A carton gripper spreads its vacuum over a foam face, and this part is the air box behind the foam; each gripper has two, so 800 are made a year. From the middle of its rear face: it is screwed and gasketed to a flat plate 206 mm wide, through which a 24 mm hose port opens at up to 70 mm across and 24 mm up or down, and a 10 mm sensor port at up to 55 and 19. The foam, 198 × 102 mm, is glued on in front, on a 2 mm rubber backing of the same outline, and has eight square cells of 40 mm in two rows of four, 48 mm apart; the backing has a 4 mm hole at the middle of each cell. The vacuum is 0.4 bar, and when some cells miss the carton the others must keep most of it.

The box needs one wide chamber behind and eight small outlets in front, so I mill it from a 16 mm aluminium blank, 204 × 108 mm. It comes out in one piece, with a gasket at the rear as its only joint.

The chamber is 176 × 80 mm and 11 deep, large enough for both ports to open fully into it. Its floor is 5 mm thick; with 0.04 N/mm² on it, the stress is about 0.5 × 0.04 × 80² / 5² = 5 N/mm².

One 2 mm nozzle feeds each cell. An open cell then leaks through 3 mm² only, while a sealed one still pulls with its full 1,545 mm².

The rim is 14 mm wide, with six M4 threads along its middle, 10 mm deep from the rear. They stop short of the front, so the foam's face stays whole and airtight.

The model, in OpenSCAD:

```openscad
// Manifold.

$fn = 96;
eps = 0.1;

MANIFOLD_SIZE = [204, 108];
MANIFOLD_T = 16;
PLENUM = [176, 80];
PLENUM_DEPTH = 11;
MANIFOLD_POINTS = [for (x = [-95, 0, 95], y = [-47, 47]) [x, y]];
CELL_PITCH = 48;
NOZZLE_D = 2;
NOZZLES = [for (i = [-3, -1, 1, 3], j = [-1, 1]) [CELL_PITCH * i / 2, CELL_PITCH * j / 2]];

TAP_D = 4;
TAP_PITCH = 0.7;
TAP_DEPTH = 10;
POINT = 140;  // of the drill

// A rounded rectangle about the origin.
module centred(size, r) {
    offset(r = r) square([size[0] - 2 * r, size[1] - 2 * r], center = true);
}

// A blind tapped hole that goes up from z = 0.
module tapped(d, pitch, depth) {
    // Diameter and depth of the drilled hole.
    pilot = d - pitch;
    deep = depth + 3 * pitch;

    rotate_extrude()
        polygon([
            [0, -eps],
            [d / 2, -eps],
            [d / 2, depth],
            [pilot / 2, depth],
            [pilot / 2, deep],
            [0, deep + pilot / 2 / tan(POINT / 2)]
        ]);
}

difference() {
    linear_extrude(MANIFOLD_T) centred(MANIFOLD_SIZE, 4);

    // Plenum
    translate([0, 0, -eps])
        linear_extrude(PLENUM_DEPTH + eps) centred(PLENUM, 10);

    // Nozzles
    for (p = NOZZLES)
        translate([p[0], p[1], PLENUM_DEPTH - eps])
            cylinder(d = NOZZLE_D, h = MANIFOLD_T - PLENUM_DEPTH + 2 * eps);

    // Screw holes
    for (p = MANIFOLD_POINTS)
        translate(p) tapped(TAP_D, TAP_PITCH, TAP_DEPTH);
}
```
